Each end of a slide's guide rod must be held down on a sheet-metal base, and the moving carriage must be stopped there. Take the fixing screw's axis, at the base's upper face, as datum, with Y towards the carriage.

- The rod is 2.96 mm in diameter. It lies along Y with its axis 5 mm above the base, and ends 2.7 mm from the screw's axis.
- An M3 screw with a 9 mm washer goes into a thread in the base at the datum. The same screw should hold both rod and holder.
- The base is 1 mm thick and has a 2.2 mm hole at Y = 6.5.
- The carriage's end face must stop at Y = 9, level with the rod, when the axis stalls against it with 3 N.
- Room across: 14 mm.
- Quantity: 80,000 a year, all alike.

At 80,000 a year this is a moulding. Black acetal is tough enough for repeated stops.

The body is a 10 mm post round the screw, with a nose 6 mm wide that reaches Y = 9.1 at the foot. One degree of draft brings it to 9.0 at the rod's level, where the carriage strikes.

A groove 3 mm wide holds the rod over more than 6 mm of its length and closes 0.3 mm behind its end. Its floor puts the rod's top at 6.48 mm. The plastic beside the rod is 0.3 mm lower, and only a heel behind the screw rises to the same 6.48 mm. So the washer bears on rod and heel, and the screw clamps the rod firmly whatever the moulding's small errors.

A 2 mm peg, 0.9 mm long, enters the base's hole and keeps the holder from turning while the screw is driven. It does not reach through the sheet.

The part in CadQuery (millimetres):

```python
"""Rod holder. The rod stands proud of its groove, so the washer bears on the rod and on a heel behind the screw. The nose is the axis' hard stop."""

import math

import cadquery as cq

DRAFT = 1
ROD_D = 2.96
ROD_L = 92.6
ROD_Z = 5
HOLDER_Y, HOLDER_D, HOLDER_H, HOLDER_BORE = 49, 10, ROD_Z + ROD_D / 2, 3.3
HEEL_AT, CLAMP_GAP, ROD_END_PLAY = 2.6, 0.3, 0.3
NOSE_W, NOSE_L, GROOVE_W = 6, 9.1, 3
PEG_AT = 6.5
PEG_D = 2
PEG_H = 0.9

nose_root = math.sqrt((HOLDER_D / 2) ** 2 - (NOSE_W / 2) ** 2)
groove_end = HOLDER_Y - ROD_L / 2 - ROD_END_PLAY

holder = (
    cq.Workplane("XY")
    .moveTo(NOSE_W / 2, nose_root)
    .lineTo(NOSE_W / 2, NOSE_L)
    .lineTo(-NOSE_W / 2, NOSE_L)
    .lineTo(-NOSE_W / 2, nose_root)
    .threePointArc((0, -HOLDER_D / 2), (NOSE_W / 2, nose_root))
    .close()
    .extrude(HOLDER_H, taper=DRAFT)
)

clamp_gap = (
    cq.Workplane("XY", origin=(0, -HEEL_AT, HOLDER_H - CLAMP_GAP))
    .box(2 * HOLDER_D, HEEL_AT + NOSE_L, CLAMP_GAP, centered=(True, False, False))
)
peg = cq.Workplane("XY").center(0, PEG_AT).circle(PEG_D / 2).extrude(-PEG_H)
groove = (
    cq.Workplane("XZ", origin=(0, groove_end, 0))
    .center(0, 2 * HOLDER_H - ROD_D)
    .slot2D(2 * HOLDER_H, GROOVE_W, 90)
    .extrude(-NOSE_L)
)
bore = cq.Workplane(obj=cq.Solid.makeCone(HOLDER_BORE / 2, HOLDER_BORE / 2 + 0.07, HOLDER_H))

result = holder.cut(clamp_gap).union(peg).cut(groove).cut(bore)
```
